The charge display of a mobile robot sits in a notch at the front of its deck. It needs a cover that closes the notch flush. 300 robots a year, indoors.

Datum: the carrier plate's top face as z = 0, the robot's front end as y = 0, rearward positive.
- Notch 146 mm wide and 92 mm deep, inner corners R15; deck surface at z = 10.35.
- An even seam all round, under 2 mm.
- Display 46 × 48 × 5 mm, loose on the carrier and centred 57.5 mm from the front. Its raised screen, 38.4 × 40.4 mm, must be visible, and the cover has to hold the display down.
- M3 threads in the carrier at x = ±49, y = 38 and 58.
- The carrier, 4.76 mm thick, ends 5 mm behind the front and should be hidden.
- Load: a leaning hand. The robot drives under racks and lifts them on this deck, up to 300 kg, so nothing may stand proud.

Nylon powder printing suits a shape with bosses, a frame and a lip at 300 a year, since it needs no mould. PA12 takes a knock, and paint matches it to the deck.

The cover is a shell with 2.5 mm walls, 1.5 mm smaller than the notch on each side, and its top lies at z = 9.85, 0.5 mm below the deck. Round the screen's 39 × 41 mm opening a frame reaches down to z = 5.5. A strip of soft foam under it, 3 mm wide and 1 mm thick, presses on the display, so the same four screws hold cover and display. The screen then lies nearly 4 mm below the deck, where a rack cannot scratch it.

Both heights leave play, since printing varies by about 0.3 mm. A top drawn level with the deck could come out high and take a rack's weight; this one stays 0.2 to 0.8 mm below, as near flush as printing safely allows. A frame drawn down to the display's own height, z = 5, would leave the display loose if it came out short, and a long one would press on it and hold the bosses off the carrier. The gap of 0.5 mm comes out between 0.2 and 0.8 mm, and the foam fills it either way.

Four 12 mm bosses stand on the carrier and carry a leaning hand straight into it, but only near the sides. At the middle, with the bosses alone, a hand on the frame would press on the display, and the front wall, which hangs ahead of the carrier, would span 138 mm between the side walls. Taken as a beam with the lip and 20 mm of the top (132 mm³), it would see 250 × 138 / 4 / 132 = 65 MPa from a hand of 250 N, and printed PA12 breaks at about 48 MPa. So two ribs, 2.5 mm thick, stand on the carrier and run from the front wall to the rear wall, with their inner faces at x = ±23.5. They clear the display by 0.5 mm and cut the span to 47 mm, and the stress to 250 × 47 / 4 / 132 = 22 MPa. Between them, the front of the frame with the top ahead of it (83 mm⁴, at a modulus of 1700 MPa) would still sag by 250 × 47³ / (192 × 1700 × 83) = 0.96 mm, even with its ends held fast, and press on the display. Two short ribs therefore join the long ones, one in front of the display and one behind it, and the frame stands on the carrier all round. The screw heads in the bosses sink 4 mm and stay below the deck. At the front, a 2.5 mm lip runs down 4.65 mm past the carrier's edge and hides it. The upper edges are rounded by 0.8 mm.

CAD program (build123d, mm):

```python
"""Display cover. Rides 0.5 below flush in the deck's notch; z = 0 lies on the carrier, whose edge the front lip hides.
y = 0 is the robot's middle, so its front end lies at y = -390."""

from build123d import *

THICK = 6.35
CLEAR = {3: 3.4, 4: 4.5, 5: 5.5, 6: 6.6, 8: 9}
SIDES = (1, -1)  # right, then left; rear, then front


def both(points):
    """The points on the right, then their mirror images on the left."""
    return [(side * x, y) for side in SIDES for x, y in points]


BODY_L = 780
END_Y = BODY_L / 2
DECK_TOP = 272
MAT_T = 4
DECK_UNDER = DECK_TOP - MAT_T - THICK
NOTCH_W, NOTCH_Y, NOTCH_R = 146, -298, 15
COVER_LOW, COVER_SCREWS = 257, both([(49, -332), (49, -352)])
WINDOW_W, WINDOW_L, WINDOW_Y = 39, 41, -332.5
LOW = (Align.CENTER, Align.CENTER, Align.MIN)
HIGH = (Align.CENTER, Align.CENTER, Align.MAX)
CUT = Mode.SUBTRACT


def outline(points, r=0):
    """A polygon with round corners; a third number in a point is that corner's own radius."""
    corners = [p[:2] for p in points]
    if sum(a[0] * b[1] - a[1] * b[0] for a, b in zip(corners, corners[1:] + corners[:1])) < 0:
        corners.reverse()
    with BuildSketch(mode=Mode.PRIVATE) as sketch:
        Polygon(*corners, align=None)
        for x, y, *own in points:
            if radius := own[0] if own else r:
                fillet(sketch.vertices().sort_by_distance((x, y, 0))[0], radius)
    return sketch.sketch


def mirrored(half):
    """The corners of a whole outline from those of its right half."""
    return half + [(-x, *rest) for x, *rest in reversed(half)]


def drill(plane, points, d, depth=None, point=False):
    """Holes into the open part, against the plane's normal; through if no depth is given."""
    with Locations(plane), Locations(*points):
        Cylinder(d / 2, depth or 2000, align=HIGH if depth else Align.CENTER, mode=CUT)
        if point:
            with Locations((0, 0, -depth)):
                Cone(0, d / 2, 0.3 * d, align=HIGH, mode=CUT)


DISPLAY_H = 5
COVER_SINK = 4
COVER_DROP = 0.5  # below the deck, so that a top printed high bears no rack
FOAM_GAP = 0.5  # between display and frame, for a strip of 1 mm foam

high, gap, wall = DECK_TOP - DECK_UNDER - COVER_DROP, 1.5, 2.5
room_w, room_l = WINDOW_W + 8, WINDOW_L + 8  # clears the display by 0.5 all round

def plan(inset):
    half = NOTCH_W / 2 - gap - inset
    return outline(mirrored([(half, inset - END_Y, 1), (half, NOTCH_Y - gap - inset, NOTCH_R - gap - inset)]))
with BuildPart() as part:
    extrude(plan(0), high)
    fillet(part.edges().group_by(Axis.Z)[-1], 0.8)
    extrude(plan(wall), high - wall, mode=CUT)
    extrude(outline(mirrored([(NOTCH_W / 2 - gap, -END_Y, 1), (NOTCH_W / 2 - gap, wall - END_Y, 0)])), COVER_LOW - DECK_UNDER)
    with Locations(*COVER_SCREWS):
        Cylinder(6, high - 1, align=LOW)
    # Ribs on the carrier bear a hand at the middle: two from front wall to rear wall, and two that join them round the display
    with Locations(*both([((room_w + wall) / 2, (NOTCH_Y - gap - END_Y) / 2)])):
        Box(wall, END_Y + NOTCH_Y - gap - wall, high - 1, align=LOW)
    with Locations(*[(0, WINDOW_Y + end * (room_l + wall) / 2) for end in SIDES]):
        Box(room_w + wall, wall, high - 1, align=LOW)
    with BuildSketch(Plane.XY.offset(high - 1)):
        with Locations((0, WINDOW_Y)):
            Rectangle(WINDOW_W + 9, WINDOW_L + 9)
    extrude(amount=DISPLAY_H + FOAM_GAP + 1 - high)
    with Locations((0, WINDOW_Y, 0)):
        Box(WINDOW_W, WINDOW_L, 2 * high, align=LOW, mode=CUT)
    drill(Plane.XY, COVER_SCREWS, CLEAR[3])
    drill(Plane.XY.offset(high), COVER_SCREWS, 6.5, COVER_SINK)

result = part.part
```
